A mower's cutting deck hangs on two parallel arms, one 34 mm above the other, and a pin at each end of each arm is its hinge, which makes 80,000 pins a year. Measured from the deck's centre plane, every pin passes reamed 6.00 mm holes on both sides, the outermost faces lying at ±51.6 mm; at one end of the arm the load passes between eyes at 36 to 43 and 43.3 to 51.6 mm. The arms swing 17 degrees up and down in a dry housing, a pin carries up to 450 N shared by its two sides when the deck is pressed onto a stone, and play in the four joints together may tilt the deck by no more than 0.4 degrees.

Play, not strength, sizes this pin. With 225 N a side and about 8 mm between the middles of the eyes, the bending stress is 1,800 N mm over 20.7 mm³, or 87 MPa, which soft steel bears.

The shank is ground to 5.95 mm. Four joints with 0.05 mm each over the 34 mm between the arms give 0.34 degrees with the arms level, and 0.35 at the ends of their swing, where they lie 32.5 mm apart.

At 80,000 a year the pin is headed from C10C wire in one blow, with a head 10 mm across and 2 thick. The far end has a rolled groove, 5 mm in diameter and 0.8 wide, for an E-clip, so the pin comes out again for repair. Head and groove stand 103.5 mm apart, which leaves 0.3 mm over the 103.2 mm stack and lets the arms turn freely. A 0.5 mm chamfer leads the tip through the row of holes. The pin is zinc-coated.

The part in build123d (millimetres):

```python
"""Pivot pin. z = 0 is the underside of its head and the shank runs toward -z; the deck's centre plane lies at z = -51.75."""

import math
from build123d import *

DRAFT = 1.0
PIN_D = 6
PIN_PLAY = 0.05
BRACKET_HALF = 49.6
BRACKET_THICK = 2
PIN_GRIP, PIN_GROOVE = 2 * (BRACKET_HALF + BRACKET_THICK) + 0.3, (5, 0.8)  # groove for an E-clip DIN 6799 5


def slope(depth, draft=DRAFT):
    return abs(depth) * math.tan(math.radians(draft))


def peg(x, y, start, end, d, draft=0.0, on=Plane.XY):
    """A round of diameter d at start, which narrows toward end by the draft; a negative draft widens it."""
    base = Plane(on.from_local_coords((x, y, start)), x_dir=on.x_dir, z_dir=on.z_dir * math.copysign(1, end - start))
    if not draft:
        return Solid.make_cylinder(d / 2, abs(end - start), base)
    return Solid.make_cone(d / 2, d / 2 - slope(end - start, draft), abs(end - start), base)


def pin_profile(grip, d):
    r, tip = d / 2, -grip - 3.5
    return [(0, tip), (r - 0.5, tip), (r, tip + 0.5), (r, 0), (5, 0), (5, 1.6), (4.6, 2), (0, 2)]


grip = PIN_GRIP
d = PIN_D - PIN_PLAY

with BuildPart() as pin:
    with BuildSketch(Plane.XZ):
        Polygon(*pin_profile(grip, d), align=None)
    revolve(axis=Axis.Z)
    add(peg(0, 0, -grip, -grip - PIN_GROOVE[1], 2 * PIN_D) - peg(0, 0, 0, -2 * grip, PIN_GROOVE[0]), mode=Mode.SUBTRACT)

result = pin.part
```
